A truck-mounted crane is raised by a bottle jack with a hand pump. The user needs a loose lever that works the pump and also opens and shuts the jack's release screw.

- Pump socket: 21 mm bore, 56 mm deep. The lever's inner end sits 2 mm from the socket's fulcrum, on the hand's side.
- The plunger needs up to 4.1 kN, 20 mm from that fulcrum. The hand should give no more than 200 N.
- Release screw: a 9 mm stem with a 3 mm cross pin, 20 mm long, set 4 mm back from the stem's end.
- A soft grip with a 19.4 mm bore, 81.5 mm deep, is pushed on to the hand end.
- Stowed, the lever stands on the crane's base in a ring of 25 mm bore. The crane's head turns 644 mm above the base.
- Used outdoors; 2,000 a year.

The lever has to be long enough for a 200 N hand and short enough to stand under the turning head. At 545 mm, the middle of the grip is about 505 mm from the fulcrum, so the hand gives 4.1 kN x 20 / 505 = 162 N. Stowed, it stays almost 100 mm below the head.

A 20 x 2 mm tube in S355 slides into the 21 mm socket and stretches the grip by 0.6 mm, which holds it on. At the socket's mouth the bending is 162 N x 447 mm / 464 mm³ = 156 MPa, less than half the yield stress.

The tube also makes the release key. Its 16 mm bore passes over the 9 mm stem, and a notch 5 mm wide and 8 mm deep across the end takes the 3 mm cross pin with room for paint. So the part is sawn, notched once on the mill and powder-coated.

CAD program (CadQuery, mm):

```python
"""Pump handle."""

import cadquery as cq

HANDLE_D = 20
HANDLE_WALL = 2
HANDLE_L = 545
NOTCH_W, NOTCH_DEEP = 5, 8  # turns the jack's release screw


def tube(d, wall, length):
    return cq.Workplane("XY").circle(d / 2).circle(d / 2 - wall).extrude(length)


notch = (
    cq.Workplane("YZ")
    .slot2D(2 * NOTCH_DEEP, NOTCH_W, 90)
    .extrude(HANDLE_D, both=True)
)
handle = tube(HANDLE_D, HANDLE_WALL, HANDLE_L).cut(notch)

result = handle
```
